- One phase of a transformer's 400 V star winding: 231 V, 909 A, 50 Hz, cooled by natural air.
- Core limb: 323 cm² net; flux density at most 1.65 T.
- Datum: the limb's axis, y to the rear.
- It is wound on an insulating tube with two arcs of 106 mm radius, centred at y = ±25, and a flat at the rear, y = 125.
- A connecting bar, 80 × 8 mm, lies on that flat under the first turn. A second one lies on the last turn, also at the rear.
- Outside limit: arcs of 140 mm radius, to leave the high-voltage gap.
- The winding outside it is 654 mm high; the two must match closely, or short circuits throw them apart.
- Short circuit: 15.2 kA for 2 s.
- 1,500 a year.

Nineteen turns would put the core at 1.70 T, so I take 20, which gives 1.61 T.

Copper foil suits so few turns at so high a current. A sheet 660 × 0.7 mm carries 2.0 A/mm², and nearly matches the outer winding's height. A short circuit at 33 A/mm² warms it by about 15 K in 2 s. Prepreg film goes in with the foil, and baking bonds the turns into a stiff shell.

Twenty turns in one pack would be cooled only on two faces, so they are split into two packs, each 9 mm thick, with a 10 mm air duct between them. The outside arcs come to 134 mm.

At the rear the first connecting bar pushes the inner pack out. I give up the duct there: the outer pack lies flat on the inner one at y = 142, and the high-voltage gap keeps its width.

CAD program (CadQuery, mm):

```python
"""LV winding."""

from math import acos, atan2, cos, degrees, dist, radians, sin
import cadquery as cq

ARC_Y = 25  # the coils are oblong: their two arcs are centred this far before and behind the limb's axis
LV_TUBE_R, LV_TUBE_T, LV_TUBE_FLAT = 104, 2, 123
FOIL_W = 660
PACK_T = 9
DUCT = 10
FOIL_R = LV_TUBE_R + LV_TUBE_T
BAR_W = 80
BAR_T = 8
BAR_EDGE_R = 2  # the finish bar faces the HV winding
START_Y = LV_TUBE_FLAT + LV_TUBE_T + BAR_T / 2  # middle of each bar in the coil


def on_circle(circle, angle):
    x, y, r = circle
    return x + r * cos(radians(angle)), y + r * sin(radians(angle))


def taut(circles):
    """The outline of a band drawn tight round circles (x, y, radius), taken anticlockwise."""
    following = circles[1:] + circles[:1]
    leave = [degrees(atan2(b[1] - a[1], b[0] - a[0]) - acos((a[2] - b[2]) / dist(a[:2], b[:2]))) for a, b in zip(circles, following)]
    band = cq.Workplane("XY").moveTo(*on_circle(circles[0], leave[-1]))
    for k, circle in enumerate(circles):
        sweep = (leave[k] - leave[k - 1]) % 360
        band = band.threePointArc(on_circle(circle, leave[k] - sweep / 2), on_circle(circle, leave[k]))
        band = band.lineTo(*on_circle(following[k], leave[k]))
    return band.close()


def turn_over_bar(radius, bar_y, cover):
    """A turn of that radius, drawn tight over a bar at the rear, which it passes at the distance cover."""
    right = [(0, ARC_Y, radius), (BAR_W / 2 - BAR_EDGE_R, bar_y + BAR_T / 2 - BAR_EDGE_R, BAR_EDGE_R + cover)]
    return taut([(0, -ARC_Y, radius), *right, *[(-x, y, r) for x, y, r in reversed(right)]])


def inner_turn(build):
    """The LV coil's inner pack, filled, at that build; at the rear it lies over the start bar."""
    return turn_over_bar(FOIL_R + build, START_Y, build).extrude(FOIL_W)


def outer_turn(build):
    """The outer pack lies flat on the inner one at the rear: the start bar takes the duct's room, and the main gap keeps its own."""
    radius = FOIL_R + PACK_T + DUCT + build
    rear_y = START_Y + BAR_T / 2 + PACK_T + build
    beyond = (
        cq.Workplane("XY")
        .box(2 * radius, radius, FOIL_W, centered=(True, False, False))
        .translate((0, rear_y, 0))
    )
    return (
        cq.Workplane("XY")
        .slot2D(2 * ARC_Y + 2 * radius, 2 * radius, 90)
        .extrude(FOIL_W)
        .cut(beyond)
        .edges("|Z")
        .edges(">Y")
        .fillet(BAR_EDGE_R + PACK_T + build)
    )


def foil_pack(turn):
    return turn(PACK_T).cut(turn(0))


result = foil_pack(inner_turn).union(foil_pack(outer_turn))
```
